Sealed ABS enclosures have to be screwed to a crawler's frame without a single hole through their floors. Each stands on four feet; this is the foot.

- Distance from the enclosure's floor to the surface below: 8 mm.
- That surface is either a 20 mm wide bar with a 6.2 mm slot along its middle, or the end of a 12 mm hexagon spacer.
- An M5 screw comes up from below on the foot's axis and reaches 5 to 7 mm into it.
- If someone lifts the whole machine by one enclosure, each foot is pulled with about 50 N.
- The screw will be removed and refitted for service, and overtightened now and then.
- Submerged use. We need 160 a year.

ABS against ABS can be solvent-cemented, which holds the foot without piercing the floor. The foot is therefore turned from ABS rod and its faces stay bare.

It is 20 mm across, as wide as the bar, and 8 mm high. Around the bore about 257 mm² is left for the cement, so a 50 N pull gives 0.2 MPa.

Threads cut in ABS wouldn't last through repeated service, so the 7 mm bore takes a brass M5 insert, 7 mm long, with a 12 mm head. The head sits in a recess 12.3 mm wide and 1 mm deep on the lower side, flush with the face. It bridges the slot and bears on the bar or spacer. An overtightened screw then pulls brass against metal and can't draw the insert out of the plastic.

The outer edges are broken by 0.3 mm.

The model, in OpenSCAD:

```openscad
// Foot pad. Cemented under a box's floor, for a headed insert.

$fn = 96;

FOOT_D = 20;
FOOT_H = 8;
INSERT_D = 7;
INSERT_HEAD = [12, 1];
INSERT_RECESS = 12.3;
eps = 0.01;


// A sleeve from z = 0 to length with its outer edges broken.
module ring(bore, d, length, edge = 0.3) {
    rotate_extrude()
        polygon([
            [bore / 2, 0],
            [d / 2 - edge, 0],
            [d / 2, edge],
            [d / 2, length - edge],
            [d / 2 - edge, length],
            [bore / 2, length]
        ]);
}


difference() {
    ring(INSERT_D, FOOT_D, FOOT_H);
    translate([0, 0, -eps])
        cylinder(d = INSERT_RECESS, h = INSERT_HEAD[1] + eps);
}
```
